Two of these hold down the 14 kg battery in a tracked robot, 120 a year. The pack is 176 mm long between the two beams that the straps are screwed to. Each strap takes one M6 screw per beam, 100 mm either side of the pack's middle, driven from above.

The pack sits in a sheet steel tray, whose rims hold it sideways, on an 8 mm foam pad with 14,200 mm² of face. Uncompressed, its top is 143.5 mm above the screw seats; the strap should squeeze the foam by about a third when the screws are home. The beams' faces stand 2 mm from the pack's ends, and it should not rattle between them. Allow for 3 g in any direction.

A gear reducer stands 112 mm from the pack's middle at the height of the feet, and 111 mm near the pack's top, where the strap comes down past it, so nothing may reach that far. Sockets on top of the pack leave a 60 mm wide lane for each strap. The inside of the hull can get damp.

A rigid hat sets the foam's squeeze by its own height, so the fitter only tightens the screws until the feet sit. A webbing strap would leave that to feel, and would let the pack creep lengthwise.

The hat is bent from 2 mm S235, 30 mm wide, and zinc plated against damp. It is 140.9 mm high inside, which presses the foam by 2.6 mm. The legs stand 177.4 mm apart, 0.7 mm clear of the pack at each end, which limits its play; in a hard knock they can give until the pack meets the beams.

The feet end 110 mm from the middle, 2 mm short of the reducer and 1 mm clear of it on the way down, with 6.6 mm holes for the screws. At 3 g upward the pack pulls each leg with 103 N, and the squeezed foam adds its own push. Taking 0.05 MPa for a soft foam, that is 14,200 x 0.05 / 4 = 178 N a leg, so 281 N in all. With the screw 10.3 mm from the leg, the foot bends at 281 x 10.3 / 20 = 145 MPa, against the 235 MPa at which S235 yields, so 2 mm is enough. The foam must push back with no more than 0.08 MPa at this squeeze, which would bring the foot to 199 MPa.

The part in FreeCAD (millimetres):

```python
"""Battery strap. A hat that draws the battery down onto its pad; its feet lie on z = 0."""

import math
import FreeCAD as App
import Part
from FreeCAD import Vector

TUB_LOW = -68
TUB_T = 2
FLOOR = TUB_LOW + TUB_T
SHEET_T = 2  # the strap, and the tray under the pad
CROSS_X = 100
CROSS_W = 20
CROSS_H = 50
CROSS_TOP = FLOOR + CROSS_H
BATTERY_L = 176
BATTERY_H = 185
PAD_T = 8
PAD_SQUEEZE = 2.6
BATTERY_LOW = FLOOR + SHEET_T + PAD_T - PAD_SQUEEZE
BATTERY_TOP = BATTERY_LOW + BATTERY_H
STRAP_W = 30
RIVET_NUT_HEAD = 1.5
STRAP_FOOT = CROSS_TOP + RIVET_NUT_HEAD
CLEAR = {3: 3.4, 4: 4.5, 5: 5.5, 6: 6.6, 8: 9}  # clearance holes
STRAP_IN, STRAP_H, STRAP_END = BATTERY_L / 2 + 0.7, BATTERY_TOP - STRAP_FOOT, CROSS_X + CROSS_W / 2

t = SHEET_T
half = [(STRAP_IN, STRAP_H), (STRAP_IN, 0), (STRAP_END, 0), (STRAP_END, t), (STRAP_IN + t, t), (STRAP_IN + t, STRAP_H + t)]
outline = half + [(-x, z) for x, z in half[::-1]]
hat = Part.makePolygon([Vector(x, -STRAP_W / 2, z) for x, z in outline + outline[:1]])
strap = Part.Face(hat).extrude(Vector(0, STRAP_W, 0))
for corners, radius in (((half[0], half[4]), t), ((half[1], half[5]), 2 * t)):
    bends = [e for e in strap.Edges if any(math.dist((abs(e.CenterOfMass.x), e.CenterOfMass.z), c) < 0.01 for c in corners)]
    strap = strap.makeFillet(radius, bends)
for x in (-CROSS_X, CROSS_X):
    strap = strap.cut(Part.makeCylinder(CLEAR[6] / 2, t, Vector(x, 0, 0)))

result = strap
Part.show(result)
```
